Each carriage of a small robot is fastened to its timing belt by a toothed anchor. This part presses the belt's back so that the teeth stay in the anchor's grooves without play. With three axes a robot, 1,500 are needed yearly.

Depths are measured down from the carriage's underside.

- The anchor is 30 long. Its flat clamping face runs from the underside to depth 7; the belt lies below that, from 7.5 to 22.5, with its back 0.25 proud of the face.
- Two M3 screws pass through the anchor at depth 3.5, 10 to either side of its middle, into threads on the far side.
- The axis floor is at depth 26.
- A ball block lies 5.3 mm from the anchor's face; screw heads, 1.7 high, must clear it too.
- The belt pulls with up to 125 N. Take half of that as the force pushing this part off.

The screws can only sit above the belt, so the part works as a short lever: screwed at the top, pressing below. It needs stiffness in little room. Of the 5.3 mm to the ball block, the heads take 1.7 mm. A 3 mm steel plate leaves 0.6 mm.

It is laser-cut from DC01, 30 x 23.3 mm with 1 mm corners, then drilled, tumbled and zinc plated. It starts 0.2 mm below the carriage, so it never holds the carriage off its seat, and ends at depth 23.5, 1 mm past the belt. Seated on the anchor's face, it squeezes the belt by the 0.25 mm that stands proud.

The belt pushes with 63 N, 11.5 mm below the screws: 720 N mm. Between the two 3.4 mm holes and the edges 23.2 mm of width remains, a modulus of 35 mm³, so the pull alone gives 21 MPa.

The squeeze weighs more. It takes about a seventh off the belt's thickness, over 30 x 15 mm. Rubber of some 8 MPa then pushes back with roughly 500 N, which also keeps the teeth down against the 63 N. On the same lever that is 5,750 N mm and about 165 MPa. Soft DC01 may start to yield at its surface from 140 MPa, but the whole section gives way only at 1.5 times that, 210 MPa. The plate holds, with little to spare: it should be no thinner.

The model, in CadQuery:

```python
"""Belt jaw. X runs along the belt, Z through the plate; Y points up, with the carriage's underside at Y = 32."""

import cadquery as cq

BOTH = (-1, 1)
CLEARANCE = {3: 3.4, 4: 4.5, 5: 5.5, 6: 6.6, 8: 9.0, 10: 11.0}

carriage_z = 32  # top of the ball blocks
belt_z = 9.5
anchor_half = 15
anchor_bottom = belt_z - 1
clamp_screws = [(s * 10, 28.5) for s in BOTH]
jaw_t = 3


def belt_jaw_blank():
    height = carriage_z - 0.2 - anchor_bottom
    return (
        cq.Workplane("XY")
        .center(0, anchor_bottom + height / 2)
        .rect(2 * anchor_half, height)
        .extrude(jaw_t)
        .edges("|Z")
        .fillet(1)
    )


def make_belt_jaw():
    screw_holes = (
        cq.Workplane("XY")
        .pushPoints(clamp_screws)
        .circle(CLEARANCE[3] / 2)
        .extrude(jaw_t)
    )
    return belt_jaw_blank().cut(screw_holes)


result = make_belt_jaw()
```
